- What it does: shuts the rear service opening of a robot's elbow housing, watertight to IP67.
- Datum: elbow axis along x, y to the rear, z up.
- Housing face at y = 68: 114 mm wide, from z = −46 to 102, with rounded edges.
- Opening: 102 mm wide, z = −34 to 95, corners R22.
- Four M4 threads at x ±47, z = 87 and −29.
- Gasket squeezed to 0.8 mm.
- Inside, a motor ends at y = 51, and a loose cable loop comes to about y = 63.
- The housing swings between two cheeks 131 mm apart. Stop buffers on the cheeks, 55 to 83 mm from the elbow axis, narrow this to 117.6 mm, and the cover swings past them. Everything on it must stay within 126 mm of the elbow axis.
- No working load; chips and knocks from outside. Quantity: 1,200 a year.

The swing room sets the outside. The cover carries the housing's rounded outline on to the rear and ends about 124 mm from the elbow axis, inside the 126 allowed. Its sides, just under 114 mm apart, pass the buffers with almost 2 mm to spare on each side. A double-curved shell like this is cheap to sand cast in A356. The joint face and screw holes are milled, then it is tumbled and painted.

I core it out to a wall of about 4 mm at the rear. A solid block would add weight to a fast link, and the hollow gives the cable loop and plugs spare room. The hollow is 1 mm larger all round than the housing's opening, so no ledge catches a cable.

Four solid bosses taper toward the joint. The screw heads sit at the bottom of Ø8 holes at y = 73, with 4.2 mm of metal under them. Short M4×12 screws therefore do, although the cover is about 50 mm deep, and they still reach 7 mm into the housing.

CAD program (CadQuery, mm):

```python
"""Elbow cover."""

import math
import cadquery as cq

GASKET_GAP = 0.8
ELBOW_X = 57
LINK_CROWN = 4.5
LINK_EDGE = 6
ELBOW_SIDE = ((-110, 82, 14), (-110, -12, 14), (-78, -56, -28), (0, 0, 63), (72, -14, 30), (80, 28, 38), (66, 90, 12))
ELBOW_REAR = 68
ELBOW_MOUTH = (102, -34, 95)  # rear opening: width, bottom, top
ELBOW_COVER_SPOTS = ((-47, 87), (47, 87), (-47, -29), (47, -29))
SCREW_CLEAR = 4.5
SCREW_HEAD = ELBOW_REAR + 5


def outline(x, corners, inset=0):
    """The side view at x, inside straight lines that touch the round corners (y, z, radius), listed anticlockwise."""
    rounds = [(u, v, r - inset) for u, v, r in corners]
    pairs = list(zip(rounds, rounds[1:] + rounds[:1]))
    normals = [
        math.atan2(vb - va, ub - ua) - math.acos((ra - rb) / math.hypot(ub - ua, vb - va))
        for (ua, va, ra), (ub, vb, rb) in pairs
    ]

    def on(corner, angle):
        u, v, r = corner
        return u + r * math.cos(angle), v + r * math.sin(angle)

    view = cq.Workplane("YZ", origin=(x, 0, 0)).moveTo(*on(rounds[0], normals[-1]))
    for k, (corner, following) in enumerate(pairs):
        hand = math.copysign(1, corner[2])
        turn = hand * (hand * (normals[k] - normals[k - 1]) % math.tau)
        view = view.threePointArc(
            on(corner, normals[k - 1] + turn / 2), on(corner, normals[k - 1] + turn)
        ).lineTo(*on(following, normals[k]))
    return view.close().val()


def lofted(sections):
    """A solid through side views (x, corners, inset)."""
    return cq.Workplane(obj=cq.Solid.makeLoft([outline(*section) for section in sections]))


def crowned(corners, half, crown, edge):
    """A side view that holds at x = 0, falls away by the crown toward both flat sides, and has round edges."""
    body = lofted([(-half, corners, crown), (0, corners, 0), (half, corners, crown)])
    return body.faces("<X or >X").edges().fillet(edge)


def pad(start, end, width, low, high, r, taper):
    """A drafted block with round corners, from start to end along Y."""
    shape = cq.Sketch().rect(high - low, width).vertices().fillet(r)
    return (
        cq.Workplane("ZX", origin=(0, start, (low + high) / 2))
        .placeSketch(shape)
        .extrude(end - start, taper=taper)
    )


def boss(start, end, d, taper=0):
    """Round pieces at the screws, from start down to end along Y; d holds at the start."""
    return (
        cq.Workplane("XZ", origin=(0, start, 0))
        .pushPoints(ELBOW_COVER_SPOTS)
        .circle(d / 2)
        .extrude(start - end, taper=taper)
    )


# skin
skin = crowned(ELBOW_SIDE, ELBOW_X, LINK_CROWN, LINK_EDGE).intersect(
    pad(ELBOW_REAR - 1, 130, 2 * (ELBOW_X - 0.1), -80, 140, 5, 2)
)

# room, with the screw bosses left standing
wide, low, high = ELBOW_MOUTH
room = (
    lofted([(-ELBOW_X, ELBOW_SIDE, LINK_CROWN + 4), (0, ELBOW_SIDE, 4), (ELBOW_X, ELBOW_SIDE, LINK_CROWN + 4)])
    .intersect(pad(ELBOW_REAR - 2, 130, wide + 2, low - 1, high + 1, 22 + 1, 2))
    .cut(boss(120, ELBOW_REAR - 3, 20, 2.5))
)

# joint face
joint_face = (
    cq.Workplane("ZX", origin=(0, ELBOW_REAR - 2, 28))
    .rect(156, 120)
    .extrude(GASKET_GAP + 2)
)

result = (
    skin.cut(room)
    .cut(joint_face)
    .cut(boss(SCREW_HEAD + 1, ELBOW_REAR, SCREW_CLEAR))  # screws
    .cut(boss(104, SCREW_HEAD, 8))  # screw heads
)
```
